- One of the low legs of a floor stand for film reels.
- Datum: the floor under the leg's centre.
- Below: a foot plate, 10 mm thick and 180 mm square.
- On one side: a rail of 100 mm wide, 150 mm high tube, its top 710 mm above the floor. It carries the reel.
- On the neighbouring side: a cross tube 100 mm square, centred at 260 mm.
- On top: a cap, 96 mm square and 4 mm thick, welded on.
- Reels come in over the leg on a shaft, so nothing may stand higher than 750 mm.
- Load: 2 kN downward from a full reel, taken as 4 kN when it is set down hard.
- The stand is never taken apart. 40 a year.

Strength asks for very little here: 4 kN on the 1,500 mm² of a 100 x 100 x 4 mm tube is under 3 MPa. The rail brings it in at the side wall, 50 mm off centre, and those 200 Nm on a section modulus of 45,000 mm³ add about 4.4 MPa. S235 yields at 235 MPa. The neighbours choose the section. Rail and cross tube are both 100 mm wide, and a leg of the same width lets their sides line up.

The tube is 710 mm long. On its 10 mm foot plate it ends at 720 mm, which is 10 mm above the rail, so the rail's upper weld runs on a flat wall and not on an edge. That also stays below the 750 mm limit, with room for a thin cap.

S235 tube is sawn square at both ends. One 4.5 mm hole at mid length vents it while it is welded shut.

The model, in CadQuery:

```python
"""Stand short leg. It stands on z = 0, the top of its foot plate, 10 mm above the floor."""

import cadquery as cq

VENT = 4.5
FOOT_THICK = 10
STAND_LEG = (100, 100, 4)
STAND_HEIGHTS = (720, 1220)


def tube(section, length):
    """A hollow section (width along X, height along Y, wall) along Z; its corners are 1.5 walls round."""
    width, height, wall = section
    outer = cq.Workplane("XY").rect(width, height).extrude(length).edges("|Z").fillet(1.5 * wall)
    inner = (
        cq.Workplane("XY")
        .rect(width - 2 * wall, height - 2 * wall)
        .extrude(length)
        .edges("|Z")
        .fillet(0.5 * wall)
    )
    return outer.cut(inner)


section = STAND_LEG
length = STAND_HEIGHTS[0] - FOOT_THICK

vent = (
    cq.Workplane("XZ", origin=(0, -section[1] / 2, length / 2))
    .circle(VENT / 2)
    .extrude(-section[2])
)

result = tube(section, length).cut(vent)
```
